A small flyback transformer supplies the electronics of our motor drive from its DC link. I need its magnetic core, as two equal halves that are pushed into the wound former from both ends.

The former's bore is 7.6 mm square and 17.6 mm long. Its flanges are 17.2 mm wide, and the windings stay inside them. Measured from the bore's axis, the rails that carry the pins begin 7.1 mm below.

The primary has 112 turns and should come to 2.7 mH. The converter runs at 65 kHz and passes on 30 W in all, so the peak current is √(2 × 30 / (0.0027 × 65,000)) = 0.58 A. The core must not saturate at that current in air of 80 °C.

At two halves a drive and 20,000 drives, we need 40,000 a year.

At 65 kHz, solid or laminated steel would heat up with eddy currents, so the core is MnZn ferrite, pressed and fired. The shape is the standard E 25/13/7, for which tools exist.

The middle leg is 7.25 × 7.2 mm and slides into the 7.6 mm bore. The window is 17.9 mm wide, 0.35 mm clear of the flanges on each side, and 8.95 mm deep, so two halves of this size just take the 17.6 mm former. But the standard allows a window only 8.7 mm deep. Two such halves offer 17.4 mm, and the former would hold their outer legs 0.2 mm apart, which cuts the inductance to roughly half. I am therefore asking the former's designer to shorten it to 17.2 mm, which leaves 0.2 mm to spare in the shallowest pair. The core keeps its standard shape. The outer legs are 3.55 mm wide; together they have nearly the middle leg's section.

The middle leg is ground 0.15 mm shorter than the outer ones, which gives a gap of 0.3 mm in the pair:

- Inductance: µ0 × 112² × 52.2 mm² / 0.3 mm = 2.7 mH.
- Peak flux: µ0 × 112 × 0.58 A / 0.3 mm = 0.27 T, below the 0.4 T or so at which warm power ferrite saturates.

Firing shrinks the part unevenly, so the leg ends are ground afterwards. With the shorter former, the outer legs then meet without a gap of their own.

The model, in FreeCAD:

```python
"""Flyback core. An E core whose outer legs end on Y = 0; the middle one is shorter by half the air gap."""

import FreeCAD as App
import Part
from FreeCAD import Vector

FLYBACK_GAP = 0.3
E_WIDTH, E_LENGTH, E_THICK, E_WINDOW, E_WINDOW_L, E_LEG = 25, 12.55, 7.2, 17.9, 8.95, 7.25

core = Part.makeBox(E_WIDTH, E_LENGTH, E_THICK, Vector(-E_WIDTH / 2, 0, -E_THICK / 2))

window = Part.makeBox(E_WINDOW, 2 * E_WINDOW_L, E_THICK, Vector(-E_WINDOW / 2, -E_WINDOW_L, -E_THICK / 2))
window = window.makeFillet(0.3, [e for e in window.Edges if e.BoundBox.ZLength > E_THICK / 2])

leg = Part.makeBox(E_LEG, E_WINDOW_L, E_THICK, Vector(-E_LEG / 2, FLYBACK_GAP / 2, -E_THICK / 2))

result = core.cut(window).fuse(leg).removeSplitter()
Part.show(result)
```
